Coolant drips from the end of a saw's wheel housing as it swings past the left side of the base. Catch it and lead it to a pail standing at the front, its rim no higher than 150 above the floor.

Measure from the saw's pivot axis and the floor, y toward the rear. The base's left face is at x = -870. The drips fall between y = 0 and 410, up to 230 out from that face. Three M8 threads are in the face, at (y, z) = (45, 275), (364, 303) and (-42, 212). The base's rear face is at y = 420, where an ear sticks out 28 from z = 338 upward. A separate stay will be fixed under the chute.

The load is coolant and a few chips. We build 150 a year.

This is a sloping shelf hung from a wall, and one folded sheet makes it: 2 mm DC01, laser-cut, bent and powder-coated once the stay is welded on.

The floor falls 5° toward the front, 38 mm over its length, so coolant runs that way by itself. At the front the sheet turns down by about 130 mm. The coolant follows that face to an edge about 160 above the floor, just over the pail. At the rear it turns up, behind the ear, and stops splashes. Both bends are 85°, which makes the flanges upright on a sloping floor.

The floor reaches 301 out at the front and widens to 512 at the rear.

A flange turned down along the wall takes two of the bolts. The third goes through a tab on the front flange, 63 below the nearer of them. That spacing keeps the overhanging shelf from tipping about the upper pair. Holes are 9 mm for M8, and the edges are broken.

The part in build123d (millimetres):

```python
"""Side chute. Catches what drips from the saw's wheel housing.

Drawn with its floor level: x = 0 is the base's left face, and y runs up the floor from its front bend.
SPLASH is its place on the saw: the origin at (-870, -16, 290) from the pivot axis and the ground, tilted by 5 degrees.
"""

import math
from build123d import *

BASE_L = -870
BASE_REAR = 420
SHEET = 2
SPLASH_Y, SPLASH_Z, SPLASH_SLOPE = -16, 290, 5
SPLASH_FRONT_W, SPLASH_REAR_W, SPLASH_WALL = 301, 512, 126
SPLASH_SCREWS = [(60, -20), (380, -20)]  # along and under its floor
SPLASH_TAB_SCREW = (-42, 212)
CLEAR = {4: 4.5, 5: 5.5, 6: 6.6, 8: 9, 10: 11, 12: 13.5, 16: 17.5, 20: 22}  # clearance holes
X = Vector(1, 0, 0)
Z = Vector(0, 0, 1)
CUT = Mode.SUBTRACT


def sketch(points):
    """A face through corners (x, y) or (x, y, radius)."""
    spots, runs = [Vector(*p[:2]) for p in points], []
    for k, p in enumerate(points):
        here, r = spots[k], p[2] if len(p) > 2 else 0
        a, b = (spots[k - 1] - here).normalized(), (spots[(k + 1) % len(spots)] - here).normalized()
        half = math.radians(a.get_angle(b)) / 2
        runs.append([here + a * r / math.tan(half), here + (a + b).normalized() * (r / math.sin(half) - r), here + b * r / math.tan(half)] if r else [here])
    edges = []
    for run, following in zip(runs, runs[1:] + runs[:1]):
        if len(run) > 1:
            edges.append(Edge.make_three_point_arc(*run))
        if (following[0] - run[-1]).length > 1e-6:
            edges.append(Edge.make_line(run[-1], following[0]))
    return Face(Wire(edges))


def pad(points, z0, z1, mode=Mode.ADD):
    """Extrudes an outline in (x, y) from z0 to z1."""
    extrude(Pos(0, 0, z0) * sketch(points), z1 - z0, dir=Z, mode=mode)


def boss(d, length, places, way=Z, mode=Mode.ADD):
    """Cylinders that start at places and run along way."""
    add([Solid.make_cylinder(d / 2, length, Plane(origin=Vector(*p), z_dir=way)) for p in places], mode=mode)


def drill(d, depth, places, way):
    boss(d, depth, places, way, CUT)


def fold(a, b, length, angle, t, on=Location(), ears=(0, 0)):
    """A flange on a sheet's edge a to b (the sheet lies to its left, from z = 0 to t): a bend of radius t, up if angle is positive, and a straight length, which ears widen past a and b."""
    up, sweep_angle = math.copysign(1, angle), math.radians(abs(angle))
    axis = 2 * t if up > 0 else -t

    def spot(r, share, on_by=0):
        turned = sweep_angle * share
        return Vector(r * math.sin(turned) + on_by * math.cos(turned), axis - up * (r * math.cos(turned) - on_by * math.sin(turned)))

    bend = Face(Wire([Edge.make_three_point_arc(spot(t, 0), spot(t, 0.5), spot(t, 1)), Edge.make_line(spot(t, 1), spot(2 * t, 1)),
                      Edge.make_three_point_arc(spot(2 * t, 1), spot(2 * t, 0.5), spot(2 * t, 0)), Edge.make_line(spot(2 * t, 0), spot(t, 0))]))
    straight = Face(Wire.make_polygon([spot(t, 1), spot(t, 1, length), spot(2 * t, 1, length), spot(2 * t, 1)]))
    along = Vector(*b) - Vector(*a)
    plane = Plane(on * Plane(origin=Vector(*b), x_dir=along.cross(Z), z_dir=-along).location)
    extrude(plane * bend, along.length, dir=plane.z_dir)
    extrude(plane.offset(-ears[1]) * straight, along.length + sum(ears), dir=plane.z_dir)


def facing(y):
    """Stands a plate up with its (x, y) as (x, z); it lies in front of y."""
    return Plane.XZ.offset(-y).location


def point(frame, x=0, y=0, z=0):
    return (frame * Pos(x, y, z)).position


SPLASH = Pos(BASE_L, SPLASH_Y, SPLASH_Z) * Rot(SPLASH_SLOPE, 0, 0)

slope, right = math.radians(SPLASH_SLOPE), -2 * SHEET
length = (BASE_REAR - SPLASH_Y - SHEET + 2 * SHEET * math.sin(slope)) / math.cos(slope)
lip_y = SPLASH_Y + SHEET * math.sin(slope) - SHEET
level = SPLASH.inverse()
with BuildPart() as chute:
    pad([(-SPLASH_FRONT_W, 0), (right, 0), (right, length), (-SPLASH_REAR_W, length)], 0, SHEET)
    fold((-SPLASH_FRONT_W, 0), (right, 0), SPLASH_WALL, SPLASH_SLOPE - 90, SHEET)
    fold((right, length), (-SPLASH_REAR_W, length), SPLASH_WALL, 90 - SPLASH_SLOPE, SHEET)
    fold((right, 20), (right, length - 10), 34, -90, SHEET)
    fold((BASE_L + right, SPLASH_TAB_SCREW[1] - 40), (BASE_L + right, SPLASH_TAB_SCREW[1] + 40), 36, 90, SHEET, level * facing(lip_y))
    slant = [(BASE_L - SPLASH_REAR_W, 340), (BASE_L - SPLASH_REAR_W + 66, 470), (BASE_L - SPLASH_REAR_W, 470)]
    extrude(level * facing(BASE_REAR) * sketch(slant), 2 * SHEET, both=True, mode=CUT)
    drill(CLEAR[8], SHEET, [(0, *p) for p in SPLASH_SCREWS] + [point(level, BASE_L, *SPLASH_TAB_SCREW)], -X)

result = chute.part
```
